Liquid leaves a hand pump through a level outlet, and this one-way valve must open at about 0.1 bar, then close by itself in any position as the pump draws its next dose. From the crest of the seat, a raised ring 8.4 mm inside and 9.2 mm outside in a chamber 10.8 mm across, three ribs begin 2.55 mm downstream and leave a circle of 1.8 to 1.9 mm free between their tips for at least 5 mm. It meets dilute acids, alkalis, bleach and ethanol at 15 to 40 °C and a 121 °C autoclave, no metal is allowed, and the yearly need is 15,000.

With no metal and no help from gravity, the valve has to be its own spring. EPDM suits these liquids and the autoclave, so one pressed and cured piece does everything.

A disc of 9.8 mm covers the seat with 0.3 mm to spare all round and leaves about 0.5 mm to the chamber's wall for the flow. It is 0.85 mm thick. Behind it a 3 mm hub, 2 mm long, rests on the ribs. Disc and hub together measure 2.85 mm in a space of 2.55 mm, so the disc is bent 0.3 mm over the seat and stays shut at rest. The opening pressure that this gives is to be tested.

The 2.4 mm stem is squeezed between the ribs and has a tapered end to start it. The mould parts at the disc's back, so no flash lies on the sealing face.

CAD program (FreeCAD, mm):

```python
"""Discharge valve, unbent. z runs downstream from the sealing face, which at the hub sits 0.3 upstream of the seat's crest."""

import FreeCAD as App
import Part
from FreeCAD import Vector

DISC_T, HUB_D, HUB_H, STEM_D = 0.85, 3, 2, 2.4  # a rubber disc, bent over its seat
DISC_D = 9.8

d = DISC_D

hub = DISC_T + HUB_H
valve = Part.makeCylinder(d / 2, DISC_T).multiFuse([
    Part.makeCylinder(HUB_D / 2, HUB_H, Vector(0, 0, DISC_T)),
    Part.makeCylinder(STEM_D / 2, 3, Vector(0, 0, hub)),
    Part.makeCone(STEM_D / 2, 0.8, 0.6, Vector(0, 0, hub + 3)),
])

result = valve.removeSplitter()
Part.show(result)
```
